A robot's head stands on an aluminium tube, 50.8 mm outside and 44.45 mm inside, and each end of the tube needs a way to be screwed to a flat plate. That makes 40 pieces a year. The plates have a 45 mm cable hole in the middle and four M5 screws on a 68 mm circle, which come through from the plate's far side and reach 7 to 8 mm beyond it. A push on the head bends the lower joint with up to 15 N m. Later a cover with an 86 mm waist is lowered over the finished neck, so nothing may be wider than that.

The tube is aluminium, so a flange of 6061 aluminium can be welded straight to its end. It is a flat ring, laser-cut, with four tapped holes.

The waist of the cover limits the outside: at 84 mm it passes with 1 mm all round. That leaves 5.5 mm of metal outside the M5 threads. Between threads and tube there is 6 mm for the weld fillet. The bore is 45 mm like the plates', so the flange adds no edge that could catch a cable.

A thickness of 7.94 mm gives the screws 7 to 8 mm of thread, about one and a half diameters. The 15 N m is carried by pairs of screws 48 mm apart, so each sees 15 / 0.048 / 2 = 156 N, which is little for M5. The thick ring also stays flatter in welding.

The part in build123d (millimetres):

```python
"""Neck flange."""

import math
from build123d import *

TOP_T = 7.94


def polar(r, bearing):
    return (r * math.sin(math.radians(bearing)), -r * math.cos(math.radians(bearing)))


def circle_of(r, count, first=0):
    return [polar(r, first + 360 * k / count) for k in range(count)]


FLANGE_D = 84
NECK_BORE = 45
NECK_SCREWS = circle_of(34, 4, 45)


def holes(d, points):
    with Locations(*points):
        Circle(d / 2, mode=Mode.SUBTRACT)


FLANGE_TAPS = {5: NECK_SCREWS}


def tap_holes(taps):
    for size, points in taps.items():
        holes(size, points)


with BuildPart() as flange:
    with BuildSketch():
        Circle(FLANGE_D / 2)
        holes(NECK_BORE, [(0, 0)])
        tap_holes(FLANGE_TAPS)
    extrude(amount=TOP_T)

result = flange.part
```
